Eight tubular arms carry aerials round the drum of an antenna head. This piece joins one arm to the drum and lets its cable through. Zero is the drum's port face, with distances outward.

- Port: a 36 mm bore with a 1 mm lead-in, in a round face of 60 mm. Four M5 threads lie on a 48 mm circle, at 45 degrees to the vertical. A 4 mm dowel stands at the top of the same circle, 6 mm proud.
- Arm: a 6061 tube, 34 mm outside and 30 mm inside, which starts at 12 mm.
- A right-angle cable plug, 15 × 10 mm in section, must pass.
- Loads: 200 N downward at 216 mm; or 100 N sideways at 185 mm, 259 mm above or below the arm's axis.
- No rain may enter the drum, and the arm must come off for repair.
- 480 a year.

The arm is 6061 tube, so the flange is 6061 too and is welded to it. Nearly every surface is round, which makes it a turned piece with drilled holes.

Toward the drum, a 35.8 mm pilot enters the port by 7 mm; the 0.2 mm of play allows for the weld's distortion. An O-ring sits in a groove round the pilot, 3.5 mm behind the face, well past the port's lead-in. The flange can therefore bear metal to metal.

The plate is 58 mm across and 6 mm thick, with four 5.5 mm holes and one of 4.1 mm for the dowel, which sets the arm's roll. Toward the arm, a 34 mm neck carries the weld 6 mm clear of the plate, and a 29.7 mm spigot centres the tube.

The bore is 24 mm. At the neck's foot, 200 N × 210 mm over 2,900 mm³ gives 14 MPa. The 2 mm fillet there still clears the M5 cap heads. The weld is the weaker place: 200 N × 204 mm over the tube's 1,520 mm³ gives 27 MPa, and 6061 softened by welding yields at about 100 MPa, so it holds.

The part in build123d (millimetres):

```python
"""Root flange."""

from math import cos, radians, sin
from build123d import *

LEAD = 0.5  # lead-in chamfer of bores and spigots
THREADS = {3: (0.5, 2.5, 3.4), 4: (0.7, 3.3, 4.5), 5: (0.8, 4.2, 5.5), 6: (1, 5, 6.6), 8: (1.25, 6.8, 9), 20: (1.5, 18.5, 21), 30: (1.5, 28.5, 31)}
GROOVES = {1.5: (2.2, 1.1), 2: (2.7, 1.5), 3: (4.2, 2.3)}
PORT_D = 36
PORT_SCREW_R = 24
DOWEL_D = 4
DOWEL_PLAY = 0.1
ARM_D, ARM_WALL = 34, 2
SPIGOT_PLAY = 0.3  # in drawn tube
ROOT_D, ROOT_T, ROOT_NECK, ROOT_FILLET = 58, 6, 12, 2
ROOT_PILOT, ROOT_SPIGOT, ROOT_BORE, ROOT_PLAY = 7, 6, 24, 0.2  # the play allows for the weld
ROOT_SEAL, ROOT_SEAL_Z = (33, 2), -3.5
ARM_SPIGOT_D = ARM_D - 2 * ARM_WALL - SPIGOT_PLAY
UP = (Align.CENTER, Align.CENTER, Align.MIN)


def polar(r, angle):
    return r * cos(radians(angle)), r * sin(radians(angle))


def circle_of(r, count, first=0):
    return [polar(r, first + 360 * k / count) for k in range(count)]


PORT_HOLES = circle_of(PORT_SCREW_R, 4, 45)


def half_section(*points):
    """The (r, z) outline of a round piece."""
    with BuildSketch(Plane.XZ) as section:
        Polygon(*points, align=None)
    return section.sketch


def tube(d, wall, length):
    with BuildPart() as piece:
        Cylinder(d / 2, length, align=UP)
        Hole(d / 2 - wall)
    return piece.part


pilot, spigot, end = (PORT_D - ROOT_PLAY) / 2, ARM_SPIGOT_D / 2, ROOT_NECK + ROOT_SPIGOT
with BuildPart() as flange:
    revolve(half_section((ROOT_BORE / 2, -ROOT_PILOT), (pilot - LEAD, -ROOT_PILOT), (pilot, LEAD - ROOT_PILOT), (pilot, 0), (ROOT_D / 2, 0), (ROOT_D / 2, ROOT_T - 2 * LEAD), (ROOT_D / 2 - 2 * LEAD, ROOT_T),
                         (ARM_D / 2, ROOT_T), (ARM_D / 2, ROOT_NECK), (spigot, ROOT_NECK), (spigot, end - LEAD), (spigot - LEAD, end), (ROOT_BORE / 2, end)), Axis.Z)
    fillet(flange.edges().filter_by(GeomType.CIRCLE).filter_by_position(Axis.Z, ROOT_T, ROOT_T).sort_by(SortBy.RADIUS)[0], ROOT_FILLET)
    width = GROOVES[ROOT_SEAL[1]][0]
    with Locations((0, 0, ROOT_SEAL_Z - width / 2)):
        add(tube(PORT_D, (PORT_D - ROOT_SEAL[0]) / 2, width), mode=Mode.SUBTRACT)
    with Locations(*PORT_HOLES):
        Hole(THREADS[5][2] / 2)
    with Locations((0, PORT_SCREW_R)):
        Hole((DOWEL_D + DOWEL_PLAY) / 2)

result = flange.part
```
